Last piece of a hand-set arm: it holds a pH electrode and an infrared thermometer over a beaker. 20 a year. Lengths count from its hinge axis; x right from mid-width.

Hinge: the arm's round leaves, 10 mm across, fill x −15.1 to −11.4, −6 to 6 and 12.2 to 15.5. An M3 bolt from the right presses a washer on x 20 with 180 N. Its lock nut, 5.5 across flats, ends at x 11.4 on a steel shoe 0.8 thick, whose 5.8 mm tail reaches 20 mm along the head. Both turn with the head and slide along the bolt.

Electrode: upright at 84, shaft 12 mm, cap 15.5 above. With its lead it loads the head with up to 0.5 N; it slides by hand and stays where set.

Thermometer: board 11.5 x 25 x 1.6, from 50.5 to 75.5, 2.2 x 6.5 tapping screw at 73, its can at 66 looking down, tilted 3 degrees toward the electrode. A socket and its plug, up to 7 wide and 2.9 high, sit on the board's back, from 51.5 to 58. The 2.8 mm cable comes from above at 63; drips must not follow it. A cable tie round it, 2.5 wide, sits inside the head under the cable's hole and keeps it from being pulled out.

This is a PETG bar, 40 x 10 mm and reaching 100 from the hinge's axis, printed on its top face so that the electrode's bore stands upright and prints round.

The bore is drilled to 12.3 mm, and the cap rests on its edge. To hold the shaft higher up, a groove of 14.6 x 2 mm takes an 11.5 x 1.5 O-ring, squeezed by about 12%. One flank of the groove slopes at 40 degrees, so it prints without support.

The hinge end has four fingers. A 5.6 mm hexagonal pocket through one of them keeps the nut from turning, and a 6 mm keyway takes the shoe's tail. Its bore is drilled to 3.2 mm.

A recess underneath, cut at 3 degrees, aims the thermometer by its board alone. Behind it a pocket of 8.5 x 19 mm gives room for plug and wires, under a 2.6 mm roof. The cable's hole is 3.3 mm and widens to 6 at the top: a well for silicone, which shuts out the drips.

The model, in OpenSCAD:

```openscad
// Head.

$fn = 96;

eps = 0.01;
LEAD_IN = 0.4;  // chamfer at bores, pockets and spigots
PILOT = 1.9;
PILOT_DEPTH = 5.6;
PCB_T = 1.6;
ARM_W = 40;
ARM_T = 10;
HEAD_L = 100;
ROOT = 6;  // from a hinge's axis to the roots of its fingers, which are its stops
KNUCKLES = [[0, 6], [11.4, 15.1]];  // the arm's leaves, each side of the middle; the shoe shifts the right one to 12.2 to 15.5
LEAF_GAP = 0.4;
FINGERS = [[KNUCKLES[0][1] + LEAF_GAP, KNUCKLES[1][0] - LEAF_GAP], [KNUCKLES[1][1] + LEAF_GAP, ARM_W / 2]];  // of the head, each side of the middle
SHOE_T = 0.8;
TAIL_L = 20;
KEYWAY_W = 6;
SHOE_X = KNUCKLES[1][0];
HINGE_BORE = 3.2;
HEX_POCKET = 5.6;
SEAT_AT = 84;  // for a standard 12 mm laboratory electrode
SEAT_BORE = 12.3;
GROOVE_D = 14.6;
GROOVE_W = 2;
GROOVE_SLOPE = 40;
SENSOR_AT = 66;
SENSOR_TILT = 3;  // toward the electrode: the spot, 12 across, falls on the liquid between the shaft and the glass
SENSOR_W = 11.5;  // its board, from the can's middle
SENSOR_BACK = -15.5;
SENSOR_SCREW = 7;
SENSOR_NOSE = 9.5;
SH_AT = -14.5;
WIRE_ROOM = [8.5, 19];  // pocket in the head for the plug, the cores and the tie
WIRE_ROOF = 2.6;
LEAD_AT = 63;
LEAD_HOLE = 3.3;
POTTING_D = 6;

// On a hinge's axis, with z pointing to the right.
module along_x(x) {
    translate([x, 0, 0]) rotate([0, 90, 0]) children();
}

// On the head's top face.
module lead_seat() {
    translate([0, ARM_T / 2, LEAD_AT]) rotate([-90, 0, 0]) children();
}

// In the head.
module sensor_seat() {
    translate([0, PCB_T - ARM_T / 2, SENSOR_AT]) rotate([90 - SENSOR_TILT, 0, 0]) children();
}

// Down from z = 0, with a 90 degree countersink.
module countersunk_hole(r, sink_r, depth) {
    translate([0, 0, -depth]) cylinder(r = r, h = depth + eps);
    translate([0, 0, r - sink_r]) cylinder(r1 = r, r2 = sink_r + eps, h = sink_r - r + eps);
}

module rounded_rectangle(size, r) {
    offset(r = r) square([size[0] - 2 * r, size[1] - 2 * r], center = true);
}

// What a hinge end loses: the slots between its leaves, the bore, and the lead-ins of both. Its tip points to -z.
module leaf_room(gaps) {
    r = ARM_T / 2;
    bore = HINGE_BORE / 2;
    along_x(0) cylinder(r = bore, h = ARM_W + 2 * eps, center = true);
    for (gap = gaps) {
        x0 = gap[0];
        x1 = gap[1];
        translate([x0, -r - 1, -ROOT]) cube([x1 - x0, ARM_T + 2, 2 * ROOT]);
        along_x(x0) countersunk_hole(bore, bore + LEAD_IN, 1);  // the bolt comes from the right
        along_x(0) rotate([0, 0, -40]) rotate_extrude(angle = 80)
            polygon([[r - LEAD_IN, x0], [r - LEAD_IN, x1], [r + 1 - LEAD_IN, x1 + 1], [r + 1 - LEAD_IN, x0 - 1]]);
    }
}

function both_sides(spans) = concat(spans, [for (s = spans) [-s[1], -s[0]]]);

FORK_SLOTS = concat([[-FINGERS[0][0], FINGERS[0][0]]], both_sides([[FINGERS[0][1], FINGERS[1][0]]]));

// The flat bar of the head, along z, with a round hinge end at z = 0; +y is the side on the printer's bed.
module bar(length) {
    r = ARM_T / 2;
    difference() {
        union() {
            hull() {
                translate([-ARM_W / 2, -r, 0]) cube([ARM_W, ARM_T, length - LEAD_IN]);
                translate([LEAD_IN - ARM_W / 2, LEAD_IN - r, 0])
                    cube([ARM_W - 2 * LEAD_IN, ARM_T - 2 * LEAD_IN, length]);
            }
            rotate([90, 0, 90]) linear_extrude(ARM_W, center = true) {
                circle(r);
                // the round leaves the bed at 45 degrees
                polygon([[0, r], [r, r], [r, -r * tan(22.5)], [r * sqrt(0.5), -r * sqrt(0.5)]]);
            }
        }
        leaf_room(FORK_SLOTS);
        along_x(ARM_W / 2) countersunk_hole(HINGE_BORE / 2, HINGE_BORE / 2 + LEAD_IN, 1);
        // pocket right through one finger, in which the nut slides but can't turn
        translate([FINGERS[0][0] - eps, 0, 0]) rotate([90, 0, 90])
            linear_extrude(FINGERS[0][1] - FINGERS[0][0] + 2 * eps)
                rotate(30) circle(HEX_POCKET / 2 / cos(30), $fn = 6);
        // keyway for the shoe's tail, with room along the bolt to follow wear
        translate([SHOE_X - LEAF_GAP, -KEYWAY_W / 2, ROOT - eps])
            cube([SHOE_T + 2 * LEAF_GAP, KEYWAY_W, TAIL_L + LEAF_GAP - ROOT + eps]);
    }
}

module head() {
    bore = SEAT_BORE / 2;
    groove = GROOVE_D / 2;
    half = ARM_T / 2;
    rise = (groove - bore) * tan(GROOVE_SLOPE);
    difference() {
        bar(HEAD_L);
        // electrode bore, with a groove for the O-ring that grips the shaft
        translate([0, 0, SEAT_AT]) rotate([-90, 0, 0]) rotate_extrude()
            polygon([[0, -half - eps], [bore + LEAD_IN + eps, -half - eps], [bore, LEAD_IN - half],
                     [bore, -GROOVE_W / 2 - rise], [groove, -GROOVE_W / 2],
                     [groove, GROOVE_W / 2], [bore, GROOVE_W / 2], [bore, half - LEAD_IN],
                     [bore + LEAD_IN + eps, half + eps], [0, half + eps]]);
        // recess that aims the thermometer's board
        sensor_seat() translate([0, (SENSOR_NOSE + SENSOR_BACK) / 2, 0]) linear_extrude(half)
            rounded_rectangle([SENSOR_W + 0.6, SENSOR_NOSE - SENSOR_BACK + 0.6], 1);
        // the board shuts the wires' pocket
        translate([0, half - WIRE_ROOF, SENSOR_AT + SH_AT - 0.5 + WIRE_ROOM[1] / 2]) rotate([90, 0, 0])
            linear_extrude(ARM_T) rounded_rectangle(WIRE_ROOM, 1);
        sensor_seat() translate([0, SENSOR_SCREW, 0])
            countersunk_hole(PILOT / 2, PILOT / 2 + LEAD_IN, PILOT_DEPTH);
        // way of the thermometer's cable, with a well for its potting
        lead_seat() countersunk_hole(LEAD_HOLE / 2, POTTING_D / 2, WIRE_ROOF + 1);
    }
}

head();
```
